A crop-spraying drone stands on four legs, each leaning 17.5 degrees inward from its skid. Measure along the leg from the skid's axis.

At the bottom the leg enters a tee whose socket runs from 13.2 to 62 mm, with an M3 cross bolt at 46. At the top it enters a yoke with a bore of 18.1 mm, from 436 to 470, with an M3 cross bolt at 446. Both bolts lie in the plane of the lean. In between, clamps with an 18 mm bore grip the leg.

One leg houses a compass and its lead, so the leg mustn't be magnetic. In the worst landing, on one skid, each leg takes 246 N straight up at the skid. Legs stand in wet crops and chemicals, and crews replace them in the field. We need 16,000 a year.

The clamps and the yoke set 18 mm outside, and the compass asks for a hollow, non-magnetic leg. That leads to aluminium tube, sawn to length and drilled in a jig. It needs no mould or die, and a spare is simple to keep.

The wall follows from the landing. Of 246 N, 74 N acts across the leg. Over 436 mm to the yoke's mouth that makes 32 N m. With a 0.8 mm wall the plain tube sees 181 MPa. The upper bolt passes through the most stressed sides; there it is about 240 MPa if the full moment reaches the hole. 7075-T6 yields near 500 MPa, so the section as a whole holds with a factor of two. The stress peak at the hole's edge is about three times the plain tube's stress. With the full 181 MPa it would come to some 540 MPa, above yield. But the leg bears on the yoke at its mouth and at the leg's top end, so the moment fades from 436 to 470 mm. At 446 about 24/34 of it is left: 128 MPa in the plain tube, and some 380 MPa at the hole's edge. That is below yield by a factor of 1.3. A landing some 30% harder than the worst one above could make the edge yield, and repeats could crack it. After such a landing, crews should draw the leg out of the yoke and replace it if the upper hole is cracked or stretched.

The tube runs from 14.5 to 470 mm, so it is 455.5 mm long. Both cross holes are 3.4 mm. Anodising helps protect it from the chemicals.

The part in CadQuery (millimetres):

```python
"""Leg."""

import cadquery as cq

M3_CLEAR = 3.4
TUBE_WALL = 0.8
LEG_D = 18
LEG_FROM = 14.5
LEG_TO = 470
TEE_BOLT = 46
YOKE_BOLT = 446

result = (
    cq.Workplane("XY", origin=(0, 0, LEG_FROM))
    .circle(LEG_D / 2)
    .circle(LEG_D / 2 - TUBE_WALL)
    .extrude(LEG_TO - LEG_FROM)
)
bolts = (
    cq.Workplane("YZ")
    .pushPoints([(0, z) for z in (TEE_BOLT, YOKE_BOLT)])
    .circle(M3_CLEAR / 2)
    .extrude(LEG_D, both=True)
)
result = result.cut(bolts)
```
